- Outboard half of a toy's forearm; one piece must fit left and right.
- Datum: the elbow axis, at the parting with the inboard half, whose 2.6 mm screws come on this axis and 42 mm below it.
- Upper arm: a knuckle of 11.5 mm radius, its cheek 6 mm out at the rim and 3° conical, with an 8.8 mm bore.
- An O-ring, 10.6 × 1.8 mm, lies between cheek and forearm, squeezed to 1.35 mm. It holds the elbow's pose.
- Hand: an 8 mm stem along the forearm, leaving it 66 mm below. It turns all round and has a 14 mm flange inside; an O-ring between flange and end wall needs that wall to be 2 mm thick.
- Cap: about 22 mm, with a 6.6 × 3.5 mm peg, on the elbow axis.
- Load: 12 N at the fingertips, 104 mm from the elbow.
- 200,000 a year; no sliding cores.

To fit both arms, the half is symmetric front to back: turned half round, the left piece becomes the right one. That saves a mould. It is an ABS shell with 2 mm walls, drawn sideways.

The elbow's pivot is a post of 8.4 mm at the parting, which widens slightly outward and fits the 8.8 mm bore. Its tip enters the inboard half by 1 mm and takes the screw. So the 1.25 N m from the fingertips reaches both halves.

Round the post a tube ends about 7.6 mm out, 1.35 mm from the cheek where the ring lies, and a lip holds the ring in place. A slot of 11.8 mm radius clears the knuckle; its side leans 6°, so the core leaves it cleanly.

At the wrist the end wall has a half bore of 8.25 mm, with a ramp that leads the wall in beside the hand's O-ring. The outer end of the post is cored for the cap's peg. A cuff and an oval, raised 0.7 mm, decorate the outside.

The part in CadQuery (millimetres):

```python
"""Forearm outer."""

import math
import cadquery as cq

FOREARM = 66
WALL = 2
DRAFT, PIN_DRAFT, CORE_DRAFT = 1, 0.7, 0.55
PLAY = 0.25  # between moulded pieces that move
BOND = 0.08  # bond line
LEAD_IN = 0.4
NOTCH_LEAN = 3
SCREW_L = 8
PILOT_D = 2.1
PILOT_MOST = 22
BOSS_D = 5.4
BOSS_TIP = 1
POST_D = 8.4
WELL_D = 5.6
CAP_PEG_D, CAP_PEG_L = 6.6, 3.5
RING_CORD, RING_GAP = 1.8, 1.35
JOINT_RING = 10.6
RING_SEAT = (11, 16.4)  # bore and outside of the tube that bears on a ring
ROUND = [(-1, 0), (-0.99, 0.28), (-0.78, 0.78), (-0.28, 1), (0.28, 1), (0.78, 0.78), (0.99, 0.28), (1, 0)]
FOREARM_ROWS = [(-FOREARM, -15.5, 15.5, -14, 14), (-59, -19.5, 19.5, -18.5, 18.5), (-45, -21.5, 21.5, -20.5, 20.5), (-28, -19.5, 19.5, -19, 19), (-16, -14.6, 14.6, -16, 16), (-12, -11.4, 11.4, -14.5, 14.5), (-6, -6, 6, -12.5, 12.5)]
ELBOW_R, KNUCKLE_X, ELBOW_X, FOREARM_SCREW = 11.5, 6, 18, (0, -42)
VAMBRACE, CUFF, FOREARM_RISE = [(-9, -52, 7), (9, -52, 7), (12, -30, 30), (7, -15.5, 4), (-7, -15.5, 4), (-12, -30, 30)], (-61.5, -56.5), 0.7  # raised on the outer side; round the wrist
WRIST_D = 8


def slope(angle):
    return math.tan(math.radians(angle))


def rect(x0, x1, y0, y1, r=0):
    return [(x0, y0, r), (x1, y0, r), (x1, y1, r), (x0, y1, r)]


def smooth(rows, count):
    """Rows at even steps, on curves that pass through the given ones and never overshoot them."""
    steps = [math.hypot(b[0] - a[0], max(abs(v - u) for u, v in zip(a[1:], b[1:]))) for a, b in zip(rows, rows[1:])]
    rates = [[(v - u) / h for u, v in zip(a, b)] for a, b, h in zip(rows, rows[1:], steps)]
    leans = [rates[0], *([2 * p * q / (p + q) if p * q > 0 else 0 for p, q in zip(a, b)] for a, b in zip(rates, rates[1:])), rates[-1]]
    run, out = [0], []
    for step in steps:
        run.append(run[-1] + step)
    for i in range(count):
        s = i * run[-1] / (count - 1)
        k = min(sum(r <= s for r in run), len(steps)) - 1
        t, h = (s - run[k]) / steps[k], steps[k]
        out.append([(1 + 2 * t) * (1 - t) ** 2 * a + t * (1 - t) ** 2 * h * p + t * t * (3 - 2 * t) * b + t * t * (t - 1) * h * q
                    for a, b, p, q in zip(rows[k], rows[k + 1], leans[k], leans[k + 1])])
    return out


def shrunk(rows, inset):
    """The rows of a body that lies inset inside theirs on all sides."""
    moved, ways = [], (-1, 1, 1)
    for k, row in enumerate(rows):
        before, after = rows[max(k - 1, 0)], rows[min(k + 1, len(rows) - 1)]
        grow = [way * (v - u) / (after[0] - before[0]) for way, u, v in zip(ways, before[1:], after[1:])]
        mean = sum(grow) / 3
        shift = inset * mean / math.hypot(1, mean)
        moved.append([row[0] + shift, *(v + way * (g * shift - inset * math.hypot(1, g)) for v, way, g in zip(row[1:], ways, grow))])
    ends, caps = (rows[0][0] + inset, rows[-1][0] - inset), []
    for t in ends:
        k = min(max(sum(r[0] <= t for r in moved), 1), len(moved) - 1)
        a, b = moved[k - 1], moved[k]
        caps.append([u + (v - u) * (t - a[0]) / (b[0] - a[0]) for u, v in zip(a, b)])
    return [caps[0], *(r for r in moved[1:-1] if ends[0] + 0.3 < r[0] < ends[1] - 0.3), caps[1]]


def pole_curve(poles):
    """The cubic B-spline with these poles and even knots, drawn through its points at the knots."""
    last = len(poles) - 3
    points = [poles[0]]
    for i in range(1, last):
        a, b, c = poles[i:i + 3]
        low, high = max(i - 2, 0), min(i + 2, last)
        p = a + (b - a) * ((i - low) / (i + 1 - low))
        q = b + (c - b) * (1 / (high - i + 1))
        points.append((p + q) * 0.5)
    points.append(poles[-1])
    tangents = [(poles[1] - poles[0]) * 3, (poles[-1] - poles[-2]) * 3]
    return cq.Edge.makeSpline(points, tangents=tangents, parameters=[float(i) for i in range(last + 1)], scale=False)


def form(rows, shape, inset=0.0, past=1.0, count=16):
    """Half of a sculpted body, lofted through rows (place, from, to, depth on the minus side, depth on the plus side).
    It reaches a little past the parting, and its ends lean by the draft."""
    rows = smooth([(*r[:3], r[4]) for r in rows], 40)
    if inset:
        rows = shrunk(rows, inset)
    sections = []
    for t, a0, a1, depth in smooth(rows, count):
        poles = [cq.Vector((a0 + a1) / 2 + a * (a1 - a0) / 2, b * depth, 0) for a, b in shape]
        for end, near in ((0, 1), (-1, -2)):
            poles[end] = poles[end] + (poles[end] - poles[near]) * ((past + abs(inset) / 4) / poles[near].y)
        lean = slope(DRAFT) * (1 - 2 * (t - rows[0][0]) / (rows[-1][0] - rows[0][0]))
        points = [cq.Vector(p.y, p.x, t + lean * p.y) for p in poles]
        sections.append(cq.Wire.assembleEdges([pole_curve(points), cq.Edge.makeLine(points[-1], points[0])]))
    return cq.Workplane(obj=cq.Solid.makeLoft(sections, False))


def outline(corners, x, grow=0.0):
    """A closed outline at x through corners (y, z, radius), counterclockwise and convex, moved outward by grow."""
    points = [cq.Vector(c[0], c[1], 0) for c in corners]
    marks = []
    for k, corner in enumerate(corners):
        u, v = (points[k] - points[k - 1]).normalized(), (points[(k + 1) % len(points)] - points[k]).normalized()
        tip = points[k] + cq.Vector(u.y + v.y, -u.x - v.x, 0) * (grow / (1 + u.dot(v)))
        bend = math.atan2(u.cross(v).z, u.dot(v))
        r = corner[2] + grow if corner[2] else 0
        lead = r * math.tan(bend / 2)
        marks.append((tip - u * lead, tip + (v - u).normalized() * (r / math.cos(bend / 2) - r), tip + v * lead) if r else (tip,))
    path = cq.Workplane("YZ", origin=(x, 0, 0)).moveTo(marks[0][-1].x, marks[0][-1].y)
    for mark in marks[1:] + marks[:1]:
        path = path.lineTo(mark[0].x, mark[0].y)
        if len(mark) > 1:
            path = path.threePointArc((mark[1].x, mark[1].y), (mark[2].x, mark[2].y))
    return path.wire().val()


def prism(corners, start, end, draft=DRAFT):
    """An outline in y and z, extruded along x; it narrows on its way by the draft."""
    narrow = abs(end - start) * slope(draft)
    return cq.Workplane(obj=cq.Solid.makeLoft([outline(corners, start), outline(corners, end, -narrow)], True))


def turned(profile, at=(0, 0), closed=True):
    """A profile of (radius, height) revolved about the line along x through at (y, z); closed to the axis, or else a ring."""
    points = [(h, r) for r, h in profile]
    if closed:
        points = [(points[0][0], 0), *points, (points[-1][0], 0)]
    return cq.Workplane("XY", origin=(0, *at)).polyline(points).close().revolve(360, (0, 0, 0), (1, 0, 0))


def peg(d, start, end, at=(0, 0), draft=PIN_DRAFT):
    """A round of diameter d at start that narrows toward end by the draft."""
    return turned([(d / 2, start), (d / 2 - abs(end - start) * slope(draft), end)], at)


def tap_hole(start, end, at=(0, 0)):
    """A hole from start to end, with a lead-in at its mouth."""
    way, r = math.copysign(1, end - start), PILOT_D / 2
    return turned([(r + LEAD_IN + 0.1, start - way * 0.1), (r, start + way * LEAD_IN), (r - abs(end - start) * slope(CORE_DRAFT), end)], at)


def reach(body, at):
    """How far it is from the parting to the far face of a body."""
    line = cq.Edge.makeLine(cq.Vector(0, *at), cq.Vector(60, *at))
    return max(v.X for v in line.intersect(body.val()).Vertices())


def cap_seat(face):
    """For a cap's peg."""
    r = CAP_PEG_D / 2 + BOND
    return turned([(r + LEAD_IN, face + 0.1), (r, face - LEAD_IN), (r - 0.05, face - CAP_PEG_L - 0.5)])


def ring_seat(start, lip=0.7):
    """The tube round a pivot that bears on a friction ring, which its lip keeps in the middle."""
    inner, outer, lean = RING_SEAT[0] / 2, RING_SEAT[1] / 2, 25 * slope(PIN_DRAFT)
    rim = [(JOINT_RING / 2 + RING_CORD + 0.05, start), (JOINT_RING / 2 + RING_CORD + 0.1, start - lip)]
    return turned([(inner, start), *rim, (outer, start - lip), (outer + lean, start + 25), (inner - lean, start + 25)], closed=False)


def forearm_body(inset=0.0):
    body = form(FOREARM_ROWS, ROUND, inset, count=18)
    if not inset:
        raised = form(FOREARM_ROWS, ROUND, -FOREARM_RISE, count=18)
        body = body.union(raised.intersect(prism(rect(-30, 30, *CUFF), -0.5, 30)))
        body = body.union(raised.intersect(prism(VAMBRACE, 3, 30)))
    barrel = turned([(ELBOW_R - inset, KNUCKLE_X + 0.15 - inset), (ELBOW_R - inset - 0.3, ELBOW_X - inset)])
    return body.union(barrel)


elbow_ring_x = KNUCKLE_X + (ELBOW_R - (JOINT_RING + RING_CORD) / 2) * slope(3) + RING_GAP / 2

# A half shell: the skin less its room, in which the boss and the ring's seat stand, cut off at the parting
skin, room = forearm_body(), forearm_body(WALL)
boss = peg(BOSS_D, -BOSS_TIP, 70, FOREARM_SCREW, -PIN_DRAFT)  # takes the thread
beyond = cq.Workplane("YZ").rect(600, 600).extrude(-90)
space = room.cut(boss).cut(ring_seat(elbow_ring_x + RING_GAP / 2))
half = skin.cut(space).cut(beyond).union(boss.intersect(beyond))

# Elbow
half = half.cut(peg(2 * ELBOW_R + 0.6, KNUCKLE_X + 0.15, -2, draft=-2 * NOTCH_LEAN))  # widens toward the parting
half = half.union(peg(POST_D, 0, ELBOW_X - 1, draft=-PIN_DRAFT))

# Wrist
half = half.cut(cq.Workplane("XY", origin=(0, 0, -FOREARM - 1)).circle((WRIST_D + PLAY) / 2).extrude(WALL + 2))
ramp = [(-0.1, WALL - 0.8 - FOREARM), (3, WALL + 0.2 - FOREARM), (-0.1, WALL + 0.2 - FOREARM)]
half = half.cut(cq.Workplane("XZ").polyline(ramp).close().extrude(7, both=True))  # leads the wall in between palm and ring

# Screws and the cap's seat, which goes on as a core to near the end of the screw's hole from the other side
half = half.union(peg(BOSS_D, 0, -BOSS_TIP))
half = half.cut(tap_hole(-BOSS_TIP, SCREW_L))
half = half.cut(tap_hole(-BOSS_TIP, min(reach(room, FOREARM_SCREW) - 0.3, PILOT_MOST - BOSS_TIP), FOREARM_SCREW))
half = half.cut(cap_seat(ELBOW_X))
half = half.cut(peg(WELL_D, ELBOW_X - CAP_PEG_L - 0.5 + 0.1, SCREW_L + 1.5, draft=DRAFT))

result = half
```
